On a wrist-worn drive unit, a hard face plate needs a soft border at its top and rear, where it gets knocked. The border also fills the space behind the plate: a hard tray, which reaches back to x 85 and up to y 53, lies 9.6 mm away, and a 1.6 mm edging tape is folded round the border, up to 5 mm onto each face. Measured from the middle of the plate's front edge (x back, y up), the plate is 54 mm long, 47 mm high in front and 65 mm at the rear. Behind it stand a motor housing (x 0 to 30, y ±23.4) with two 8 mm bosses on its back at (34, -17) and (34, 17), and two outer 8 mm bosses at (46, -15) and (46, 27), each joined by a web to its neighbour on the housing. A capacitor (x 31 to 52, y -9 to 8) reaches 3.5 mm into the space from the tray, and a cable leaves the housing's top between x 9.5 and 27. Five a year; it rests against clothing and hands.

The pad only has to be soft and fill a flat gap, so it is a single profile cut by laser from 8 mm foam sheet. With one layer of the 1.6 mm tape, on the tray's side, that makes up the 9.6 mm, but only along the taped edges. On both faces the tape ends outside the plate's edge, so behind the plate itself 1.6 mm stays empty and the foam doesn't fill the gap. The sheet must be 10 mm thick: the tray then squeezes it by 0.4 mm behind the plate, and pushes it in by 2 mm under the tape, where no plate stands in front of it. Every opening goes straight through, which a laser cuts without tooling.

The outline stands 6 to 7 mm above the plate's top edge and at least 9.5 mm behind its rear edge, so a knock on the plate's edge meets foam first. The bare tray stands out further than the foam, by up to 21.5 mm at the rear and 14 mm at the top, so a broad, flat thing strikes the tray first. The top is straight and the rear a shallow hollow curve, both easy to bind with tape.

Inside, the foam is cut to the housing's top and underside, the outer bosses and their webs without clearance, since it gives. Behind the housing the opening runs straight across at x 38, flush with the backs of its two bosses. For the capacitor, the housing's opening runs on 15 mm to the rear, 24 mm high. The cable's recess runs 7 mm up from the motor's top, and leaves a strip of about 4 mm under the top edge, so the pad stays in one piece. The strip below the housing stops 21 mm behind the front edge.

CAD program (CadQuery, mm):

```python
"""Pad. Foam pad behind the face plate, cut round the servo motor's housing (the pocket), the bosses, the capacitor and the motor's cable. Its face toward the tray lies on z = 0."""

import math

import cadquery as cq

SERVO_L = 40.5
SERVO_BELOW = 27
BOSS_D = 8
PLATE_L = 54
PLATE_FRONT = 47
PLATE_REAR = 65
LEAD_NOTCH_AT = 12
LEAD_NOTCH_W = 5
POCKET_PLAY = 0.3
POCKET_WALL = 2.8
POCKET_Y, POCKET_X = SERVO_L / 2 + POCKET_PLAY, SERVO_BELOW + POCKET_PLAY
SADDLE_SCREWS = [(34, -17), (34, 17)]
MOUNT_SCREWS = [(46, -15), (46, 27)]
PAD_T = 8
PAD_FLAP_AT = 21
PAD_EDGE = [(2, 31), (70, 41), (63.5, 0), (68, -34)]  # its straight top and hollow rear, which are bound
BAY_HIGH = 9


def boss_webs():
    """The two bosses of the tray, each run into its neighbour on the pocket."""
    webs = cq.Workplane("XY")
    for (x0, y0), (x1, y1) in zip(SADDLE_SCREWS, MOUNT_SCREWS):
        length = math.hypot(x1 - x0, y1 - y0) + BOSS_D
        angle = math.degrees(math.atan2(y1 - y0, x1 - x0))
        webs = webs.moveTo((x0 + x1) / 2, (y0 + y1) / 2).slot2D(length, BOSS_D, angle).extrude(PAD_T)
    return webs


def pad_blank():
    """The pad before the servo's notch is cut."""
    return (
        cq.Workplane("XY")
        .moveTo(*PAD_EDGE[0])
        .lineTo(*PAD_EDGE[1])
        .threePointArc(PAD_EDGE[2], PAD_EDGE[3])
        .lineTo(PAD_EDGE[0][0], -PLATE_FRONT / 2 - 2.5)
        .close()
        .extrude(PAD_T)
        .edges("|Z")
        .edges(">X or <Y")
        .fillet(2)
    )


bay_w, bay_l = PLATE_L / 2, BAY_HIGH - MOUNT_SCREWS[0][1]
notch_x = LEAD_NOTCH_AT - LEAD_NOTCH_W / 2 - 1

result = (
    pad_blank()
    .moveTo(0, -POCKET_Y - POCKET_WALL)
    .rect(SADDLE_SCREWS[0][0] + BOSS_D / 2, 2 * (POCKET_Y + POCKET_WALL), centered=False)
    .cutBlind(PAD_T)
    .moveTo(0, -PLATE_REAR)
    .rect(PAD_FLAP_AT, PLATE_REAR, centered=False)
    .cutBlind(PAD_T)
    .moveTo(notch_x, POCKET_Y)
    .rect(POCKET_X - notch_x, 7, centered=False)
    .cutBlind(PAD_T)
    .cut(boss_webs())
    .moveTo(PLATE_L - 1 - bay_w, BAY_HIGH - bay_l)
    .rect(bay_w, bay_l, centered=False)
    .cutBlind(PAD_T)
)
```
